- Job: surrounds the seated astronaut of a toy rover and carries his hinged cover.
- Datum: floor midway between the axles; x forward, z up; mm.
- Chassis: deck at z 56, y ±23, ending at x 99.5. A tab, 20 wide and 2.2 thick, continues it to x 103. A seat well opens at x 62.5 to 98, y ±21.2.
- Two 8 mm screws at (17.5, ±16.5) clamp a strap with its underside at z 68.
- Cover: hinge axis x 60, z 99; ears' inner faces at y ±25.6; pins with 4.08 shanks, 5 long. It shuts on a plane from z 87.6 at x 72 to z 78.9 at x 139.
- A hoop's 7.5 mm legs plug in from above at x 59.5, y ±15.
- Figure: hips at x 72, z 52; arms out to y ±30.
- Front tyres: tops at z 56, outside y ±38.
- Load: 50 N up or down at x 129.
- 50,000 a year; a child fits it.

The nose overhangs the chassis, so the 50 N works on a long lever. Upward, it gives 50 x 111.5 / 84 = 66 N at the tab. I put a hook under the cab's floor, which slides back over the tab, and a low bulkhead above stiffens it. Downward, the rim round the seat opening rests on the deck. The rear tongue fills the space from z 56 to 68, with a boss for each screw.

It is an ABS moulding with walls of about 1.8 mm, stiff and weldable to the hinge pins. One core from below forms the inside. It can't follow the headlamp facets, which flare outward as they rise, so the wall behind them thickens to nearly 5 mm; it may sink there, and it sets the cooling time. Slides form the two pin holes, which lie across the pull.

An arch, up to z 105.5, carries pins and hoop in bosses. Ribs tie the screw bosses to the cockpit's wall. A niche in the arch takes the figure's back and runs down through the floor to the seat. Consoles start at y ±30.8, outside his arms. The flanks end at z 57.8, which clears the tyres by 1.8 mm.

The part in CadQuery (millimetres):

```python
"""Cab."""

import math
import cadquery as cq

WALL, DRAFT = 1.8, 1.0
SLOPE = math.tan(math.radians(DRAFT))
DEEP = 0.6 * SLOPE  # the smaller draft of deep ribs and core pins
SOFT_FIT = 0.03  # the hoop's legs are squeezed by this share of their diameter
CLEAR_D = 8.6
CHASSIS_END = 100
DECK = 56
HOLE_Y = 16.5
MAST_X = 17.5
BOSS_D = 12
SEAT_WELL, SEAT_HALF = [(62.5, 46.2), (72, 46.2), (90, 38.6), (98, 38.6)], 21.2  # the floor of seat and footwell
TAB_END, TAB_HALF, TAB_T, TAB_PLAY = 103, 10, 2.2, 0.2  # the cab's nose hooks under this tab
STRAP_T = 2
STRAP_TOP = 70
HOOP_Y, HOOP_D, HOOP_LEG, HOOP_SUNK = 15, 7.5, 6, 2
CAB_BOTTOM = 57.8
CAB_FLOOR = 59.8
TONGUE_X = 6
CONSOLE = (97, 30.8, 66.5)
BULKHEAD_TOP = 64.5
ARCH_Y, ARCH_TOP, ARCH_FRONT, CAB_HOOP_X = 25.3, 105.5, 71, 59.5
HINGE_X = 60
HINGE_Z = 99
PIN_SHANK = (4, 5)
CANOPY_REAR = 72
SILL_Z = 87.6
SILL_FALL = 0.13
LEVER_X, DIAL_X = 87, 77
RIGHT, LEFT = -1, 1


def level(z):
    return cq.Workplane("XY", origin=(0, 0, z))


def flat(points, z, radius=0):
    """A level outline through the points, its corners rounded by radius."""
    wire = cq.Wire.makePolygon([cq.Vector(x, y, z) for x, y in points], close=True)
    return wire.fillet2D(radius, wire.Vertices()) if radius else wire


def skin(wires, ruled=True):
    return cq.Workplane(obj=cq.Solid.makeLoft(wires, ruled))


def group(*bodies):
    """Several bodies on one stack, to be joined or cut away together."""
    stack = cq.Workplane("XY")
    for body in bodies:
        stack = stack.add(body)
    return stack


def oblong(x0, x1, y0, y1, inset=0):
    return [(x0 + inset, y0 + inset), (x1 - inset, y0 + inset), (x1 - inset, y1 - inset), (x0 + inset, y1 - inset)]


def inward(points, by):
    """An anticlockwise polygon with each side moved in by so much."""
    out = []
    for before, here, after in zip(points[-1:] + points[:-1], points, points[1:] + points[:1]):
        a = (cq.Vector(*here) - cq.Vector(*before)).normalized()
        b = (cq.Vector(*after) - cq.Vector(*here)).normalized()
        shift = cq.Vector(-a.y - b.y, a.x + b.x) * (by / (1 + a.dot(b)))
        out.append((here[0] + shift.x, here[1] + shift.y))
    return out


def drafted(points, z0, z1, radius=0, slope=SLOPE):
    """A prism on an anticlockwise polygon that narrows from z0 to z1."""
    return skin([flat(points, z0, radius), flat(inward(points, abs(z1 - z0) * slope), z1, radius)])


def block(x0, x1, y0, y1, z0, z1):
    return cq.Workplane("XY", origin=(x0, y0, z0)).box(x1 - x0, y1 - y0, z1 - z0, centered=False)


def post(x, y, z0, z1, d, slope=SLOPE):
    """An upright pin of diameter d at z0 that narrows toward z1."""
    height = abs(z1 - z0)
    way = cq.Vector(0, 0, 1 if z1 > z0 else -1)
    return cq.Workplane(obj=cq.Solid.makeCone(d / 2, d / 2 - slope * height, height, cq.Vector(x, y, z0), way))


def both_sides(half):
    """A closed outline from the points of its half, mirrored in the first coordinate."""
    return half + [(-u, v) for u, v in reversed(half)]


def hoop_socket(x, y, top, inset=0):
    """A lead-in, then a push fit for a hoop's leg; inset gives the boss round it."""
    r, depth = HOOP_D * (1 - SOFT_FIT) / 2 + inset, HOOP_LEG + HOOP_SUNK + inset
    if inset:
        return post(x, y, top - 0.5, top - depth, 2 * r + 0.5)
    return (
        cq.Workplane("XZ", origin=(x, y, top))
        .polyline([(0, 0), (r + 0.65, 0), (r + 0.03, -4), (r - 0.02, -depth), (0, -depth)])
        .close()
        .revolve(360, (0, 0, 0), (0, 1, 0))
    )


def sill(x):
    """Height of the plane in which the canopy shuts on the cab."""
    return SILL_Z - SILL_FALL * (x - CANOPY_REAR)


def cab_plan(flank, lamp, z, inset=0):
    """A level outline through the points of the flank and of the headlamp facet, less inset."""
    half = flank + lamp
    ring = inward([(x, -y) for x, y in half] + half[::-1], inset)
    n, m = len(flank), len(half)
    return (
        level(z)
        .spline(ring[:n])
        .spline(ring[n:m], includeCurrent=True)
        .lineTo(*ring[m])
        .spline(ring[m + 1:1 - n], includeCurrent=True)
        .spline(ring[1 - n:], includeCurrent=True)
        .close()
        .val()
    )


CAB_LOW = [(30, 46), (70, 46.1), (88, 44.6), (102, 41.1), (112, 37.6)], [(117.8, 30.8), (121.5, 24.6), (123.4, 20), (124.2, 16)]
CAB_HIGH = [(30, 46.6), (70, 46.8), (88, 45.3), (102, 41.9), (113, 38.3)], [(121.5, 32.5), (130.5, 27), (139.5, 22.6), (147.5, 18.2)]
SHOULDER = [(28, 82.4, 0.42), (50, 82, 0.5), (72, 82, 1.3), (88, 78.5, 1.1), (102, 72.2, 1.1), (113, 62.6, 1.33), (127, 49.5, 1.5), (150, 28, 1.5)]


def cab_flanks(inset=0):
    return skin([cab_plan(*CAB_LOW, CAB_BOTTOM - 1, inset), cab_plan(*CAB_HIGH, 91, inset)])


def cab_shoulders(inset=0):
    """All that lies under the sloping shoulders and under the sill."""
    rows = []
    for x, z, s in SHOULDER:
        drop = inset * math.hypot(1, s)
        outline = both_sides([(50, 10), (50, z - 4 * s - drop), (8, z + 38 * s - drop)])
        rows.append(cq.Wire.makePolygon([cq.Vector(x, u, v) for u, v in outline], close=True))
    above_sill = (
        cq.Workplane("XZ")
        .polyline([(20, sill(20) - inset), (160, sill(160) - inset), (160, 160), (20, 160)])
        .close()
        .extrude(60, both=True)
    )
    return skin(rows, False).cut(above_sill)


def cab_front_of_rear(inset=0):
    """All that lies ahead of the cab's rear wall, which leans forward and is swept at both sides."""

    def plan(x, z):
        return flat([(x + 15, -80), (200, -80), (200, 80), (x + 15, 80), (x, ARCH_Y), (x, -ARCH_Y)], z)

    return skin([plan(34.9 + inset, 50), plan(53.2 + inset, 105)])


def cab_arch(inset=0, below=0):
    """The arch behind the cockpit, which carries the hinge pins and the hoop."""
    top, bottom = ARCH_TOP - inset, CAB_BOTTOM - below
    nape = [(48 + inset, 99), (49.6 + inset, 103 - inset / 2), (52 + inset / 2, top - 0.5), (54.5, top)]
    side = (
        cq.Workplane("XZ")
        .moveTo(37 + inset, bottom)
        .lineTo(46 + inset, 89)
        .lineTo(*nape[0])
        .spline(nape[1:], includeCurrent=True)
        .lineTo(ARCH_FRONT - 0.5 - inset, top)
        .lineTo(ARCH_FRONT + 0.2 - inset, bottom)
        .close()
        .extrude(30, both=True)
    )
    half = ARCH_Y - 0.1 - inset
    front = (
        cq.Workplane("YZ", origin=(30, 0, 0))
        .polyline(both_sides([(half + 0.6, bottom - 1), (half, top + 1)]))
        .close()
        .extrude(50)
    )
    return side.intersect(front)


def consoles(inset=0):
    front, y, top = CONSOLE
    box = drafted(oblong(55, front, y, 45, inset), CAB_BOTTOM - 2, top - inset)
    return group(box, box.mirror("XZ"))


def cockpit(outset=0):
    """The well in which the astronaut sits, his arms between two consoles."""
    side = [(ARCH_FRONT, 38), (88, 36.2), (106, 30.6), (125, 22.6), (142, 14)]
    ring = inward([(x, -y) for x, y in side] + side[::-1], -outset)

    def plan(points, z):
        return level(z).spline(points[:5]).lineTo(*points[5]).spline(points[6:], includeCurrent=True).close().val()

    well = skin([plan(inward(ring, 0.45), CAB_FLOOR - 2 * outset), plan(inward(ring, -0.2), 90)])
    if outset < WALL / 2 + 0.1:
        well = well.intersect(cab_flanks(2.1 - outset))
    return well.cut(consoles(outset))


def cab_underside(inset=WALL):
    """The room under the shoulders and the arch, open below."""
    flank, lamp = CAB_LOW
    return (
        skin([cab_plan(flank, lamp, CAB_BOTTOM - 1, inset - 0.3), cab_plan(flank, lamp, 91, inset + 0.1)])
        .intersect(cab_shoulders(inset))
        .intersect(cab_front_of_rear(inset))
        .union(cab_arch(inset, 2))
        .cut(block(121.5 - inset, 160, -60, 60, 0, 120))
        .cut(cockpit(inset - 0.1))
        .cut(seat_way(inset - 0.1))
    )


def seat_way(outset=0):
    """A niche in the arch for pack and helmet, which runs on down through the floor to the seat in the chassis"""
    half = [(58.5, 9.3), (65, 10.3), (68, 17.5), (ARCH_FRONT + 1, SEAT_HALF + 0.2), (SEAT_WELL[-1][0] + 0.7, SEAT_HALF + 0.2)]
    return drafted(inward([(x, -y) for x, y in half] + half[::-1], -outset), ARCH_TOP + 1, DECK - 1, slope=DEEP)


def nose_hook(outset=0):
    """The room in the hook under the cab's floor, which slides back over the chassis's tab"""
    return drafted(oblong(CHASSIS_END + TAB_PLAY - 3 * (not outset), TAB_END + TAB_PLAY + 0.1 + outset, -TAB_HALF - 0.3 - outset, TAB_HALF + 0.3 + outset),
                   CAB_FLOOR + 0.5 - outset, DECK - TAB_T - 0.05 - 1.2 * outset, slope=DEEP)


def cab_tongue(inset=0, below=0):
    return drafted(oblong(TONGUE_X, 43 + 3 * inset, -22.8, 22.8, inset), DECK - below, STRAP_TOP - STRAP_T - inset, 1)


def cab_keel_cut():
    """The flanks' lower edge rises toward the headlamps."""
    plane = cq.Plane(origin=(95, 29, CAB_BOTTOM), xDir=(0, 1, 0.12), normal=(-0.075, -0.12, 1))
    wedge = cq.Workplane(plane).rect(120, 80).extrude(-20).intersect(block(0, 160, 0, 60, 0, 90))
    return group(wedge, wedge.mirror("XZ"))


def pin_hole(side):
    d, length = PIN_SHANK
    profile = [(0, 1), (d / 2 + 0.2, 1), (d / 2 + 0.2, 0), (d / 2, -0.3), (d / 2, -length - 0.4), (0, -length - 0.4)]
    return (
        cq.Workplane("XY", origin=(HINGE_X, side * ARCH_Y, HINGE_Z))
        .polyline([(r, side * h) for r, h in profile])
        .close()
        .revolve(360, (0, 0, 0), (0, 1, 0))
    )


top = STRAP_TOP - STRAP_T
cab = cab_flanks().intersect(cab_shoulders()).intersect(cab_front_of_rear())
cab = cab.cut(group(block(0, 160, -60, 60, 0, CAB_BOTTOM), cab_keel_cut()))
seat_rim = seat_way(WALL - 0.1).intersect(block(0, 160, -60, 60, DECK, CAB_FLOOR - 1))
cab = cab.union(group(cab_arch(), cab_tongue(), seat_rim, nose_hook(WALL)))

# Under the arch: bosses for hoop and pins, and a rib from each screw's boss to the cockpit's wall
sockets = [hoop_socket(CAB_HOOP_X, y, ARCH_TOP, 1.7) for y in (-HOOP_Y, HOOP_Y)]
pin_bosses = [drafted(oblong(HINGE_X - 3.7, HINGE_X + 3.7, y - 5, y + 5), ARCH_TOP - 0.5, HINGE_Z - 3.6) for y in (3 - ARCH_Y, ARCH_Y - 3)]
ribs = [drafted(oblong(MAST_X, ARCH_FRONT - 2, y - 1.1, y + 1.1), ARCH_TOP, DECK - 2, slope=0.9 * DEEP) for y in (-HOLE_Y, HOLE_Y)]
cab = cab.cut(cab_underside().cut(group(*sockets, *pin_bosses, *ribs)))

# A low bulkhead across the floor carries the hook
bulkhead = drafted(oblong(TAB_END + TAB_PLAY + 0.1, TAB_END + TAB_PLAY + 0.1 + WALL, -40, 40), CAB_FLOOR - 1, BULKHEAD_TOP)
cab = cab.cut(group(cockpit().cut(bulkhead), seat_way(), nose_hook()))

# The tongue lies under the strap and takes the strap's two screws
screw_bosses = [post(MAST_X, y, top, DECK - 1, BOSS_D) for y in (-HOLE_Y, HOLE_Y)]
cab = cab.cut(cab_tongue(WALL, 1).cut(group(*ribs, *screw_bosses)))

for side in (RIGHT, LEFT):
    screw_hole = post(MAST_X, side * HOLE_Y, top, DECK, CLEAR_D + 0.3, DEEP)
    cab = cab.cut(group(screw_hole, hoop_socket(CAB_HOOP_X, side * HOOP_Y, ARCH_TOP), pin_hole(side)))
    # Lever and thumb wheel on each console
    y, z = side * (CONSOLE[1] + 2.6), CONSOLE[2]
    cab = cab.union(group(post(LEVER_X, y, z - 0.2, z + 1.2, 4.6, 0.3), post(LEVER_X, y, z, z + 8, 3.4, 0.08)))
    wheel = cq.Workplane("XZ", origin=(DIAL_X, y, z)).circle(9 / 2).extrude(2, both=True)
    cab = cab.union(wheel.intersect(drafted(oblong(DIAL_X - 6, DIAL_X + 6, y - 1.2, y + 1.2), z - 0.2, z + 5, slope=2 * SLOPE)))

result = cab
```
